Leads run through the folding joint of a drone's arm and bend by up to 115 degrees each time it is packed. The joint's hinge pin stands 15 mm to one side of the leads. Its two aluminium halves have sharp-edged bores where they part, and the leads must not rub there.

- One liner for each bore: 18 mm across and 14 mm deep from the split face, then widening.
- Through it pass two leads of 4 mm and one of 2.5 mm, in a braid 9.5 mm across. They slide lengthwise as the arm folds.
- The leads are already drawn through when the liner is fitted.
- The liner must not stand out of the split face, for the faces close on each other.
- Hardly any load; grit and some moisture.
- Twelve to a machine, so 3,600 a year.

What wears a lead here is an edge, so the liner is mostly a rounded mouth. Its wall is 3.45 mm thick, which leaves room for a 3 mm radius at both ends of the 11 mm bore. The braid has 1.5 mm of play and slides freely. With both ends alike, it can't be fitted the wrong way round.

A 4.2 mm slit runs along one side. With the braid pushed back, the leads go in through it one at a time, so nothing has to be unplugged or threaded. The slit is set away from the hinge pin, as the leads bend toward the pin.

The outside is 17.9 mm, which leaves a thin film of glue in the 18 mm bore. At 10 mm long it ends before the bore widens and can be sunk below the split face.

PA12 is tough and slides well on braid. Powder printing makes the round mouths and the slit in one go, many to a batch.

The model, in CadQuery:

```python
"""Lead bush. Lines the bore at a split face, so that the leads run over a round plastic mouth; it goes over them by a slit that faces away from the pin"""

import cadquery as cq

FOLD_BORE = 18
BUSH_BORE = 11
BUSH_L = 10
BUSH_MOUTH = 3
BUSH_SLIT = 4.2


def ring(outside, bore, thickness):
    return cq.Workplane("XY").circle(outside / 2).circle(bore / 2).extrude(thickness)


slit = cq.Workplane("XY", origin=(0, -FOLD_BORE / 2, 0)).box(BUSH_SLIT, FOLD_BORE, 2 * BUSH_L)

bush = (
    ring(FOLD_BORE - 0.1, BUSH_BORE, BUSH_L)
    .edges("%CIRCLE")
    .edges(cq.selectors.RadiusNthSelector(0))
    .fillet(BUSH_MOUTH)
    .cut(slit)
)

result = bush
```
